This upright plate is the right side of a desktop 3D printer. Datum: floor and mid-depth, as (y, z) in mm. Deck, 4 thick, z 66–70: tabs 48 wide at 0, 20 wide at ±94/212; M4 screws at (±165, 68). Top plate, z 399–403: tongue 26 wide, M4 screws at (±21, 401). A band lies outside: flats at z 20 and on 60° slopes meeting at z 490, corners R45, top R50. It needs M3 pairs 18 apart, 8 inside its face, 130 above and below each slope's middle, except low in front. Further threads: M3 (−184.5, 26/44), (219.5, 38/56); M4 (46.5, 364.7), (32.5, 388.9); M5 (±31, 412). Clearance: M4 (±159/175, 29); 14 mm holes for cables in split grommets (−40, 45), (−120, 48). A gantry end 80x75 passes through; its 64x30 beam then runs from z 128 to 324. The M3 screws carry the protective earth to this plate and on to the band. Side push 24 N. Indoors. 600 a year.

Everything that meets this plate needs a slot or a hole at a known place, so I cut it by laser from 4 mm 5052 aluminium, tap it and anodise it with all its threads masked. The M3 screws earth the plate and the band through those threads, and oxide there would insulate them. At 600 a year that needs no tool. Four millimetres gives an M4 screw 5.7 turns and an M3 screw 8.

The outline follows the band and stands 5 mm proud of it, with R50 lower corners and an R55 top. Inside, a triangular window leaves legs 42 mm wide. At z 324 it is still 53 mm wide each side of the middle, against 32 mm for the beam.

The window's floor is level with the deck's top, so the slots at y 0 and ±94 open into it. The two at ±212 are closed, with 0.2 mm over the tab, and hold the deck's height. Slots are 0.2 mm wider than their tabs. A 42 x 4 mm leg is weak sideways, and relies on the band there.

The part in CadQuery (millimetres):

```python
"""Right frame."""

import math
import cadquery as cq

SIN60, COS60, TAN60 = math.sqrt(3) / 2, 0.5, math.sqrt(3)
CLEAR = {2: 2.4, 2.5: 2.9, 3: 3.4, 4: 4.5, 5: 5.5}  # clearance holes
SIDES = (1, -1)
PLATE = 4
SHEET = 3
SIDE, BASE_Z, LOBE_R, TOP_R = 560, 15, 50, 55
LEG, WINDOW_R = 42, 35
DECK_Z = 70
DECK_UNDER = DECK_Z - PLATE
TAB_Y, TAB_W, SILL_TAB_Y = 212, 20, 94
DECK_SCREW_Y = 165
EAR_W = 48
TOP_Z = 403
TONGUE_W = 26
TOP_SCREW_Y = 21
BAND_INSET = 5
BAND_FLOOR = BASE_Z + BAND_INSET + SHEET
BLOCK = (12, 30, 10)  # from the frame, along it, deep
BLOCK_PITCH = 18
BLOCK_S = 130
FOOT_Y = 167
FOOT_BLOCK, FOOT_PITCH = (28, 30, 12), 16
PIVOT_Y = 31
PIVOT_Z = 412
AXLE_Y = 147
AXLE_Z = 563
ARM_L, ARM_SCREWS = 215, 28
TRAY_T = 1.5
TRAY_FRONT = -191
TRAY_BACK = 226
TRAY_BLOCK_Z = (35, 47)
NARROW_WAY = 14  # cable ways: each passes its leads' plugs, and is then lined with a strip or a split grommet
Z_MOTOR_WAY, SCREEN_WAY = (-40, 45), (-120, 48)  # y and z in a side frame


def slope(s, inset, side=-1):
    """y and z of a point on the front (-1) or rear (1) slope of the frame: s up from the middle of its straight, inset from its edge."""
    run = (SIDE + (LOBE_R - TOP_R) * TAN60) / 2 + s
    return side * (SIDE / 2 - run * COS60 - inset * SIN60), BASE_Z + run * SIN60 - inset * COS60


def patch(y0, y1, z0, z1):
    return cq.Workplane("YZ").center((y0 + y1) / 2, (z0 + z1) / 2).rect(y1 - y0, z1 - z0).extrude(PLATE)


def holes(points, d):
    return cq.Workplane("YZ").pushPoints(points).circle(d / 2).extrude(PLATE)


def triangle(inset, lobe_r, top_r, floor):
    """A plate with the frame's outline, inset all round."""
    apex = BASE_Z + SIDE * SIN60 - 2 * inset
    half = (apex - floor) / TAN60
    return (
        cq.Workplane("YZ")
        .polyline([(-half, floor), (half, floor), (0, apex)])
        .close()
        .extrude(PLATE)
        .edges("|X")
        .edges("<Z")
        .fillet(lobe_r)
        .edges("|X")
        .edges(">Z")
        .fillet(top_r)
    )


# Side and s of each block that carries a band
BAND_BLOCKS = [(1, BLOCK_S), (1, -BLOCK_S), (-1, BLOCK_S)]
BAND_SCREWS = [
    slope(s + j * BLOCK_PITCH / 2, BAND_INSET + SHEET + BLOCK[2] / 2, side)
    for side, s in BAND_BLOCKS
    for j in SIDES
]
TRAY_SCREWS = [
    (y, z + j * BLOCK_PITCH / 2)
    for y, z in zip((TRAY_FRONT + TRAY_T + BLOCK[2] / 2, TRAY_BACK - TRAY_T - BLOCK[2] / 2), TRAY_BLOCK_Z)
    for j in SIDES
]
DECK_SCREWS = [(j * y, z - PLATE / 2) for j in SIDES for y, z in ((DECK_SCREW_Y, DECK_Z), (TOP_SCREW_Y, TOP_Z))]
FOOT_SCREWS = [(j * FOOT_Y + k * FOOT_PITCH / 2, BAND_FLOOR + FOOT_BLOCK[2] / 2) for j in SIDES for k in SIDES]
ARM_FOOT = (AXLE_Y - ARM_L * COS60, AXLE_Z - ARM_L * SIN60)
ARM_HOLES = [(ARM_FOOT[0] + k * ARM_SCREWS / 2 * COS60, ARM_FOOT[1] - k * ARM_SCREWS / 2 * SIN60) for k in SIDES]


def make_right_frame():
    frame = triangle(0, LOBE_R, TOP_R, BASE_Z).cut(triangle(LEG, WINDOW_R, WINDOW_R, DECK_Z))
    frame = frame.cut(patch(-EAR_W / 2 - 0.1, EAR_W / 2 + 0.1, DECK_UNDER, DECK_Z + 1))
    for j in SIDES:
        for y, top in ((SILL_TAB_Y, 1), (TAB_Y, 0.2)):
            frame = frame.cut(patch(j * y - TAB_W / 2 - 0.1, j * y + TAB_W / 2 + 0.1, DECK_UNDER, DECK_Z + top))
    return (
        frame.cut(patch(-TONGUE_W / 2 - 0.1, TONGUE_W / 2 + 0.1, TOP_Z - PLATE, TOP_Z + 0.2))
        .cut(holes(DECK_SCREWS + FOOT_SCREWS, CLEAR[4]))
        .cut(holes([(j * PIVOT_Y, PIVOT_Z) for j in SIDES], 5))
        .cut(holes(ARM_HOLES, 4))
        .cut(holes(BAND_SCREWS + TRAY_SCREWS, 3))
        .cut(holes([Z_MOTOR_WAY, SCREEN_WAY], NARROW_WAY))
    )


result = make_right_frame()
```
